- The control panel's top surface on a floor scrubber's handle, round the mode knob and the water button.
- Datum: the knob's axis.
- Lies in a recess, up to 3.5 mm deep, in a plastic cap whose top is an ellipse of 130 × 64 mm with a rounded edge. The recess's floor is 2.5 mm thick.
- Mode switch at the datum: M10 bush standing 8 mm above the underside of that floor, with a nut 14 mm across flats and 2.5 mm high.
- Knob on the switch's shaft: 28 mm across, its underside 2.5 mm above the recess's floor.
- Water button 36 mm to the right: M7 thread standing 7 mm above the same underside, with a nut 10 mm across flats and 1.8 mm high.
- Two 3.5 mm screws, 21 mm in front of and behind the datum, pass through it and hold the whole cap down.
- Wet gloves, detergent and daily wiping. 4,000 a year.

Two nuts and two screw heads would each press into bare plastic. A metal plate spreads them over the cap and takes the wear, so I use 5052 aluminium, anodised and sealed against neutral detergent. Alkaline floor cleaners, above about pH 9, attack anodising, so the machine's instructions must call for a neutral one.

The knob and the button's thread limit the thickness. Of the thread's 7 mm, the cap's floor takes 2.5 mm and the nut 1.8 mm, which leaves 2.7 mm; the knob leaves only 2.5 mm. A 3 mm plate would foul the knob and leave the nut short of thread; 1.5 mm clears the knob by 1 mm and leaves 1.2 mm of thread to spare. It also lies 2 mm below the cap's top, which protects its edge.

The outline is an oval, 108 mm long and about 54 mm wide, that follows the cap. The holes are 10.2 mm for the switch, 7.2 mm for the button and 3.8 mm for the screws.

A flat part with four round holes is laser-cut and tumbled before anodising. At 4,000 a year that saves a press tool.

CAD program (FreeCAD, mm):

```python
"""Faceplate."""

import FreeCAD as App
import Part
from FreeCAD import Vector

FACE = (58, 27)
FACE_T = 1.5
FACE_SCREW = 21
BUTTON_X = 36


def oval(a, b):
    return [(a, -0.68 * b), (a, 0.68 * b), (0, 1.12 * b), (-a, 0.68 * b), (-a, -0.68 * b), (0, -1.12 * b)]


def upright_edges(shape, x):
    """Vertical edges at distance x either side of the YZ plane."""
    return [
        e
        for e in shape.Edges
        if abs(e.CenterOfMass.z - FACE_T / 2) < 1e-4 and abs(abs(e.CenterOfMass.x) - x) < 1e-4
    ]


FACE_HOLES = [(0, 0, 10.2), (BUTTON_X, 0, 7.2), (0, FACE_SCREW, 3.8), (0, -FACE_SCREW, 3.8)]

a, b = FACE[0] - 4, FACE[1] - 1
points = [Vector(x, y, 0) for x, y in oval(a, b)]
outline = Part.makePolygon(points + points[:1])
plate = Part.Face(outline).extrude(Vector(0, 0, FACE_T))
plate = plate.makeFillet(1.7 * a, upright_edges(plate, 0))
plate = plate.makeFillet(0.55 * b, upright_edges(plate, a))
for x, y, d in FACE_HOLES:
    plate = plate.cut(Part.makeCylinder(d / 2, FACE_T + 2, Vector(x, y, -1)))

result = plate
Part.show(result)
```
